This is one half of a gearbox that is the same in a toy's left and right foot; a cover closes it at the middle plane. 200,000 a year. Sizes are (y to the heel, z above floor), depths from that plane.

- Motor: 20.1 mm round, 15.1 mm over its horizontal flats, 25 mm long, axis along y at z 13.5, front at y 11.4. A 6.15 mm boss stands 1.7 mm out of its front, a 9.9 mm one 2.3 mm out of its back. Its terminals stand on the upper flat at y 33.7, 2.5 mm to each side of the middle plane.
- Gears: within 5.5 mm depth, on 2 mm pins, 16 mm long, at (0, 13.5) and (-7.3, 21.7). The second's wheel face is at 1.3 mm; the first's crown teeth begin at 2.2 mm. They must not touch.
- Axle: 2.5 mm at (-12, 11.8), 94 rpm; wheel hubs, 5.8 mm across, start at 7.5 mm, the 23.6 mm tyres at 9.5 mm.
- Leg: 3 mm ankle pin at (-5, 34), 109 N. A 1.5 mm link in the middle plane, on a 2 mm pin at (8.5, 34), 101 N.
- An instep cover rests on the front wall at z 24.7.
- The sole locates the box from 11.7 mm depth outward.

Axle and ankle pin turn directly in this half, so I mould it in acetal, which needs no bushes. The bores for axle and pins run along the pull.

The box is 7.2 mm deep with a 1.7 mm side wall, which leaves 0.3 mm to the wheel hubs. Round the motor it widens to 11.6 mm.

The three 2 mm pins are pressed into 1.98 mm holes down to a floor 8 mm deep, so they stand square while the gears are loaded. Bosses outside the wall give that depth. A 2.2 mm post ends at 1.5 mm and keeps the spur wheel off the crown's teeth.

A boss carries the ankle bore from wall to seam. The bore is 3.1 mm at its narrow, outer end; if only the wall bears, half of 109 N on 3 × 1.7 mm is 11 MPa. A slot at the top lets the link swing.

Three screws pass through to the cover, their heads sunk 0.8 mm to clear the tyre. Two 2.6 mm pegs on the motor's side locate the box in the sole.

The part in CadQuery (millimetres):

```python
"""Gearbox case."""

import math
import cadquery as cq

ANKLE_Z = 34
HIP_Y, LINK_Y = -5, 8.5  # leg and link form a parallelogram as wide as the thigh allows, with the body's weight between its bars
ANKLE = (HIP_Y, ANKLE_Z)
LINK_FOOT = (LINK_Y, ANKLE_Z)
BOX_WALL = 1.4
RIB_DRAFT = 0.012
SHUT_OFF = 0.06
END_PLAY = 0.2
PIVOT_PLAY, PRESS, LEAD_IN = 0.1, 0.02, 0.4  # on steel pins; a hole pressed onto a plain 2 mm pin is strained by about 1%
CLEAR_D, BOSS_D = 2.6, 4.8
NOSE = 0.9
LINK_T = 1.5
ANKLE_PIN_D = 3
MODULE = 0.5
PINION_TEETH = 10
WHEEL_TEETH = 34
CENTRES = MODULE * (PINION_TEETH + WHEEL_TEETH) / 2
TYRE_D = 23.6
AXLE, CROWN_PIN = (-12, TYRE_D / 2), (0, 13.5)
_gap = math.dist(AXLE, CROWN_PIN)
_lift = math.sqrt(CENTRES**2 - _gap**2 / 4) / _gap
SPUR_PIN = ((AXLE[0] + CROWN_PIN[0]) / 2 - (CROWN_PIN[1] - AXLE[1]) * _lift, (AXLE[1] + CROWN_PIN[1]) / 2 + (CROWN_PIN[0] - AXLE[0]) * _lift)
AXLE_D = 2.5
PIN_D = 2
GEAR_PIN_L = 16
GEAR_ROOM, BOX_HALF, MOTOR_ROOM = 5.5, 7.2, 11.6
SPUR_FACE = (-1.3, 1.3)
MOTOR_Y = 11.4
MOTOR_FLATS = 15.1
MOTOR_L = 25
MOTOR_BOSS_D, MOTOR_TAIL_D = 6.15, 9.9
TERMINAL_X = 2.5
BOX_OUTLINE = [(-19.5, 1.2), (-22.8, 7.5), (-26.3, 10.6), (-26.3, 14.4), (-21, 19.5), (-18.1, 22.5), (-16.8, 27.3), (-12.6, 31.3), (-8.8, 32.4), (-8, 35.4), (-6.4, 37.1), (-2.5, 38.3), (12.5, 38.3), (13, 29), (18.8, 27),
               (18.8, 21), (MOTOR_Y - 0.1, 21), (MOTOR_Y - 0.1, 5), (8.5, 1.2)]
BOX_SCREWS, BOX_SEAT = [(-23.6, 12.5), (4.8, 25.3), (15.8, 24.7)], BOX_HALF - 0.8  # the heads are sunk, clear of the tyre
BOX_PEGS, BOX_PEG_D = [(15, 7.6), (31, 7.6)], 2.6
INSTEP_SEAT = 24.7  # the top of the gearbox's front wall, which carries the foot upper and keeps it off the tyres


def oblong(u0, u1, v0, v1):
    return [(u0, v0), (u1, v0), (u1, v1), (u0, v1)]


def beside(points, gap):
    """The points moved outward by gap, with mitred corners."""
    if sum(a[0] * b[1] - b[0] * a[1] for a, b in zip(points, points[1:] + points[:1])) < 0:
        gap = -gap
    moved = []
    for before, p, after in zip(points[-1:] + points[:-1], points, points[1:] + points[:1]):
        first, last = (cq.Vector(b[1] - a[1], a[0] - b[0], 0).normalized() for a, b in ((before, p), (p, after)))
        step = (first + last) * (gap / (1 + first.dot(last)))
        moved.append((p[0] + step.x, p[1] + step.y))
    return moved


def at(u, v, height=0.0):
    """u and v lie in the parting plane, and heights run along the pull, towards -X."""
    return cq.Vector(-height, u, v)


def loft(sections):
    wires = [cq.Wire.makePolygon(points, close=True) for points in sections]
    return cq.Workplane(obj=cq.Solid.makeLoft(wires, True))


def block(outline, low=-3.0, high=36.0, grow=0.0, true_at=15.0, draft=RIB_DRAFT):
    """An outline drawn along the pull, true to size at one height and narrower above it (wider, with a negative draft)."""
    return loft([[at(*p, h) for p in beside(outline, grow + (true_at - h) * draft)] for h in (low, high)])


def post(u, v, d, low, high, draft=0.0):
    """A round pin or hole along the pull, d across at its low end."""
    base, pull = at(u, v, low), cq.Vector(-1, 0, 0)
    if draft:
        solid = cq.Solid.makeCone(d / 2, d / 2 + draft * (high - low), high - low, base, pull)
    else:
        solid = cq.Solid.makeCylinder(d / 2, high - low, base, pull)
    return cq.Workplane(obj=solid)


def bore(u, v, d, mouth, end):
    """A straight hole for a pin or shaft, with a lead-in at its low end."""
    return post(u, v, d, mouth, end).union(post(u, v, d + 2 * LEAD_IN + 0.2, mouth - 0.1, mouth + LEAD_IN, -1))


def motor_case(grow=0.0):
    """The case round the motor's can, bevelled above to clear the heel."""
    z, flat, wide = CROWN_PIN[1], MOTOR_FLATS / 2 + BOX_WALL + 0.1, MOTOR_ROOM
    section = [(-3, z - flat - 0.15), (wide, z - flat), (wide, z + 2), (wide - 1.4, z + 5.7), (7.3, z + flat), (-3, z + flat + 0.15)]
    front, rear = MOTOR_Y - 0.1 - BOX_WALL - grow, MOTOR_Y + MOTOR_L + 0.1 + BOX_WALL + grow
    ends = [(front, 1, grow), (rear, -1, grow)] if grow else [(front, 1, 0), (rear - 1, -1, 0), (rear, -1, -1)]
    return loft([[at(y + way * (h - wide) * RIB_DRAFT, v, h) for h, v in beside(section, out)] for y, way, out in ends])


def gearbox_notches():
    """Half bores for the motor's two bosses, the window over its terminals, the gap that the instep covers, and the slot for the link."""
    rear = MOTOR_Y + MOTOR_L
    return [cq.Workplane("XZ", origin=(0, MOTOR_Y - 2, CROWN_PIN[1])).circle(MOTOR_BOSS_D / 2 + 0.05).extrude(-3),
            cq.Workplane("XZ", origin=(0, rear - 1, CROWN_PIN[1])).circle(MOTOR_TAIL_D / 2 + 0.1).extrude(-3),
            block(oblong(rear - 6.5, rear - 1.6, CROWN_PIN[1] + 6, CROWN_PIN[1] + 9.5), high=TERMINAL_X + 1.5, true_at=TERMINAL_X + 1.5, draft=SHUT_OFF),
            block([(-20, INSTEP_SEAT), (-14.3, INSTEP_SEAT), (-13.5, 31.5), (-20, 31.5)], high=BOX_HALF + 0.6, true_at=BOX_HALF, draft=SHUT_OFF),
            block(oblong(LINK_Y - 4.3, LINK_Y + 5.2, ANKLE_Z - 3.4, ANKLE_Z + 5), high=LINK_T / 2 + END_PLAY, true_at=0)]


def gearbox():
    pins, link = (CROWN_PIN, SPUR_PIN), LINK_FOOT
    bosses = [post(*p, BOSS_D - 0.2, -3, 9, RIB_DRAFT) for p in BOX_SCREWS] + [post(*link, 4.4, LINK_T / 2 + END_PLAY, 9, RIB_DRAFT)]
    ankle_rib = [(3, 3.6), (3, -1), (1.3, -2.9), (-1.3, -2.9), (-3, -1), (-3, 3.6)]
    bosses.append(block([(HIP_Y + y, ANKLE_Z + z) for y, z in ankle_rib], high=9, true_at=0, draft=-RIB_DRAFT))
    # a post that keeps the spur gear off the crown's teeth
    bosses.append(post(SPUR_PIN[0] - 2, SPUR_PIN[1] + 2.4, 2.2, END_PLAY - SPUR_FACE[0], 9, RIB_DRAFT))
    # The pins are pressed into the case down to its floor and stand square; the cover finds them by its lead-ins
    pin_d, pin_end = PIN_D - PRESS, GEAR_PIN_L / 2
    holes = [bore(*p, pin_d, mouth, pin_end) for p, mouth in (*((p, GEAR_ROOM) for p in pins), (link, LINK_T / 2 + END_PLAY))]
    holes += [bore(*AXLE, AXLE_D + 0.2, GEAR_ROOM, 12), post(*ANKLE, ANKLE_PIN_D + PIVOT_PLAY + 2 * RIB_DRAFT * (BOX_HALF + 1), -1, 12, -RIB_DRAFT)]
    holes += [post(*p, CLEAR_D + 0.15, -1, 12, -RIB_DRAFT) for p in BOX_SCREWS]

    room = block(BOX_OUTLINE, -4, GEAR_ROOM, -BOX_WALL, BOX_HALF)
    for boss in bosses:
        room = room.cut(boss)

    box = block(BOX_OUTLINE, -2, BOX_HALF, true_at=BOX_HALF).union(motor_case())
    for p in (*pins, link):
        box = box.union(post(*p, 4.6, 6, GEAR_PIN_L / 2 + 0.9))
    for p in BOX_PEGS:
        box = box.union(post(*p, BOX_PEG_D, 11, MOTOR_ROOM + 3))
    box = box.cut(room)
    for tool in [motor_case(-BOX_WALL), *gearbox_notches(), *holes]:
        box = box.cut(tool)
    # All that lies on the other side of the parting
    box = box.cut(cq.Workplane("YZ").rect(600, 600).extrude(100))
    for p in BOX_SCREWS[1:]:
        box = box.cut(post(*p, BOSS_D, -1, NOSE))
    for p in BOX_SCREWS:
        box = box.cut(post(*p, 4.6, BOX_SEAT, BOX_HALF + 1.5))
    return box


result = gearbox()
```
